Between a servo motor's stator tooth and its coil, and again between neighbouring coils, 200 V must be kept apart in very little room. One part does this for one side of one coil. The core is 38 mm long; the tooth flank lies 3.3 mm from the tooth's middle line, bounded by the shoe at 21.4 mm and the yoke at 33.3 mm from the shaft axis. The slot's middle plane is 15 degrees from the tooth's, and the next coil's part has the space beyond it. End insulators have ledges 2.3 mm above each end of the core that can hold the part. The coil is wound after the part is on, so it must let the wire in; winding temperature may reach 130 °C. The motor line uses 1.44 million a year.

Copper space is scarce, so the insulation is 0.2 mm PET film, die cut flat and creased three times over a hot form. A moulded liner would need several times that thickness.

The film runs up the shoe, along the tooth flank and out along the yoke, then turns back down the slot's middle as a long flap. The flap stays open while the coil is wound and closes over it afterwards. It ends just past the short run at the shoe, so the coil's side is wrapped all round. The next coil has its own flap, which puts two films between neighbouring coils.

The flap keeps 0.02 mm from the slot's middle plane, so that two fit side by side. The sheet is 42.6 mm long: the 38 mm core and 2.3 mm beyond each end, where the insulators' ledges cover its edges. Creases have a middle radius of 0.3 mm.

CAD program (CadQuery, mm):

```python
"""Slot sheet. Wraps one side of a coil: along shoe, tooth and yoke, and back down the middle of the slot, where it parts the phases.

x runs along the shaft from the core's middle, y outward along the tooth from midway between shoe and yoke (27.35 from the shaft axis), and z up from the tooth's flank.
"""

import math
import cadquery as cq

SLOTS = 12
STACK_L = 38
SLOT_ANGLE = 360 / SLOTS
WEDGE = math.tan(math.radians(SLOT_ANGLE / 2))
TOOTH_W = 6.6
SHOE_Y = 21.4
YOKE_Y = 33.3
FILM_T, FILM_PROUD, FILM_PLAY, FILM_LAP = 0.2, 2.3, 0.02, 0.2  # 2.5 of creepage from wire to core
WINDOW_Y = (SHOE_Y + YOKE_Y) / 2
FILM_L, FILM_W = STACK_L + 2 * FILM_PROUD, YOKE_Y - SHOE_Y


def film_line(inset):
    """A line of the slot sheet's section, inset from its middle towards the coil, as places along the tooth and heights over its flank."""
    half, tilt = (FILM_W - FILM_T) / 2, math.radians(SLOT_ANGLE / 2)
    slant = math.cos(tilt)
    beside_middle = lambda y, gap: (y, (WINDOW_Y + y) * WEDGE - gap / slant - TOOTH_W / 2)
    flap = FILM_PLAY + FILM_T / 2
    end_y, end_z = beside_middle(-half - FILM_T / 2 - FILM_LAP, flap)
    return [
        (-half + inset, beside_middle(-half, flap + FILM_T)[1]),
        (-half + inset, FILM_T / 2 + inset),
        (half - inset, FILM_T / 2 + inset),
        beside_middle(half - inset, flap + inset),
        (end_y + inset * math.sin(tilt), end_z - inset * slant),
    ]


inner, outer = film_line(FILM_T / 2), film_line(-FILM_T / 2)

sheet = (
    cq.Workplane("YZ", origin=(-FILM_L / 2, 0, 0))
    .polyline(inner + outer[::-1])
    .close()
    .extrude(FILM_L)
)

# Folds, with a radius of 1.5 * FILM_T at the middle of the film
for line, radius in ((inner, FILM_T), (outer, 2 * FILM_T)):
    for y, z in line[1:-1]:
        sheet = sheet.edges(cq.selectors.NearestToPointSelector((0, y, z))).fillet(radius)

result = sheet
```
